A servo needs an arm that turns its shaft's rotation into the push and pull of a helicopter's tail rod. Heights are from the shaft's end, in mm.

- Shaft: 5.9 diameter, 25 round grooves 0.55 wide centred on that diameter, running 3.2 down from the end.
- Screw: M3 x 6 with a 6.8 washer head, 2.2 high; the thread in the shaft is 5 deep.
- The case's round boss lies at -3.2 and must not be touched.
- Ball links need 1.5 holes at radii of 7, 10, 13 and 16.
- Refitting the horn must bring neutral within 2° of any angle.
- Nothing may stand more than 5 above the shaft's end, screw included.
- 21.7 N at the outer hole at stall, 0.347 N m, reversing; no play on the spline.
- Outdoors, vibration; 50,000 a year.

One arm on 25 teeth moves in steps of 14.4°, which is too coarse. Four arms at 90° do not line up with 25 teeth, so changing arms gives steps of 3.6°, or 1.8° at worst.

Glass-filled nylon moulds spline, arms and holes in one shot. The arms are 2.8 thick and 8 wide out to a rounded knee near radius 7.5, then taper to a tip at 19. At the inner hole the bending is 21.7 x 9 = 195 N mm, only about 7 MPa, so the arm is stiff rather than just strong enough.

The hub is 8.8 across and stops 0.3 above the boss. Its spline ribs are 0.01 larger than the grooves, for a snug fit, with a wide mouth to start them.

A web 1.8 thick covers the shaft's end and leaves 4.2 of screw in the thread. The washer sits in an 8.5 recess, so the head ends 4.0 above the shaft.

CAD program (CadQuery, mm):

```python
"""Horn. z = 0 is the underside of the arms, 0.4 above the shaft's end.

SHAFT_TOP, HORN_TOP, HORN_SEAT_Z and HUB_Z are heights from the servo's bottom face.
"""

from math import acos, atan2, cos, hypot, pi, radians, sin, tan
import cadquery as cq

DRAFT = 0.7
INNER_R = 0.3  # in the mouldings' inside corners
SHAFT_TOP = 32.4
SPLINE_TEETH = 25
SPLINE_D = 5.9
SPLINE_ROOT_D = 5.35
FLUTE_D = SPLINE_D - SPLINE_ROOT_D
HORN_ANGLE = 10
HORN_TOP, HORN_T, HORN_R, HORN_EDGE_R = 35.6, 2.8, 19, 0.3
ARM_TIP_R, ARM_ROOT_W, ARM_KNEE, ARM_KNEE_R, ARM_FILLET = 2.4, 8, 7.5, 8, 1.5
HORN_HOLE_D, HORN_HOLE_RADII = 1.5, (7, 10, 13, 16)  # for ball links
HORN_RECESS_D, HORN_SEAT_Z = 8.5, 34.2
HUB_D, HUB_Z, HORN_BORE, SPLINE_GRIP, SPLINE_MOUTH_D = 8.8, 29.5, 3.2, 0.01, 6.2


def level(z):
    return cq.Workplane("XY", origin=(0, 0, z))


def peg(z0, z1, d, taper=DRAFT):
    """A round boss or core pin that is d across at z0 and narrows toward z1."""
    height = abs(z1 - z0)
    end_r = d / 2 - height * tan(radians(taper))
    return cq.Solid.makeCone(d / 2, end_r, height, cq.Vector(0, 0, z0), cq.Vector(0, 0, z1 - z0))


def spline_flutes(z, height, grip=0.0, turn=0):
    """The grooves of the 25T servo spline; a socket's ribs are larger by its grip."""
    return (
        level(z)
        .polarArray(SPLINE_D / 2, turn, 360, SPLINE_TEETH)
        .circle((FLUTE_D + grip) / 2)
        .extrude(height)
    )


def horn_outline():
    """Each arm runs straight to its knee, and tapers from there to a round tip."""
    centre, half = HORN_R - ARM_TIP_R, ARM_ROOT_W / 2
    lean = atan2(half, ARM_KNEE - centre) - acos(ARM_TIP_R / hypot(centre - ARM_KNEE, half))  # where the flank leaves the round tip
    x, y = centre + ARM_TIP_R * cos(lean), ARM_TIP_R * sin(lean)
    reach = ARM_KNEE_R * tan((pi / 2 - lean) / 2)  # from the knee to the ends of its rounding
    root = ARM_KNEE - reach
    knee_x, knee_y = ARM_KNEE + reach * sin(lean), half - reach * cos(lean)

    # the ends of each line and of the tangent arc that follows it
    arm = [
        ((root, -half), (knee_x, -knee_y)),
        ((x, -y), (x, y)),
        ((knee_x, knee_y), (root, half)),
        ((half + ARM_FILLET, half), (half, half + ARM_FILLET)),
    ]
    outline = cq.Workplane("XY").moveTo(half + ARM_FILLET, -half)
    for _ in range(4):
        for line_end, arc_end in arm:
            outline = outline.lineTo(*line_end).tangentArcPoint(arc_end, relative=False)
        arm = [((-b, a), (-d, c)) for (a, b), (c, d) in arm]  # a quarter turn
    return outline.close()


base = HORN_TOP - HORN_T
hub_end = HUB_Z - base
horn = (
    horn_outline()
    .extrude(HORN_T, taper=DRAFT)
    .faces(">Z")
    .edges()
    .fillet(HORN_EDGE_R)
    .union(peg(0, hub_end, HUB_D))
    .edges(cq.selectors.NearestToPointSelector((0, 0, 0)))
    .fillet(INNER_R)
)
horn = horn.cut(level(HORN_SEAT_Z - base).circle(HORN_RECESS_D / 2).extrude(HORN_T))

# 25T servo spline
spline_depth = SHAFT_TOP - HUB_Z
spline = (
    level(hub_end)
    .circle(SPLINE_D / 2)
    .extrude(spline_depth)
    .cut(spline_flutes(hub_end, spline_depth, SPLINE_GRIP, -HORN_ANGLE))
)
horn = horn.cut(spline).cut(peg(hub_end, hub_end + 1, SPLINE_MOUTH_D, 45))

horn = horn.cut(level(0).circle(HORN_BORE / 2).extrude(HORN_T, both=True))
for radius in HORN_HOLE_RADII:
    horn = horn.cut(level(0).polarArray(radius, 0, 360, 4).circle(HORN_HOLE_D / 2).extrude(HORN_T))

result = horn
```
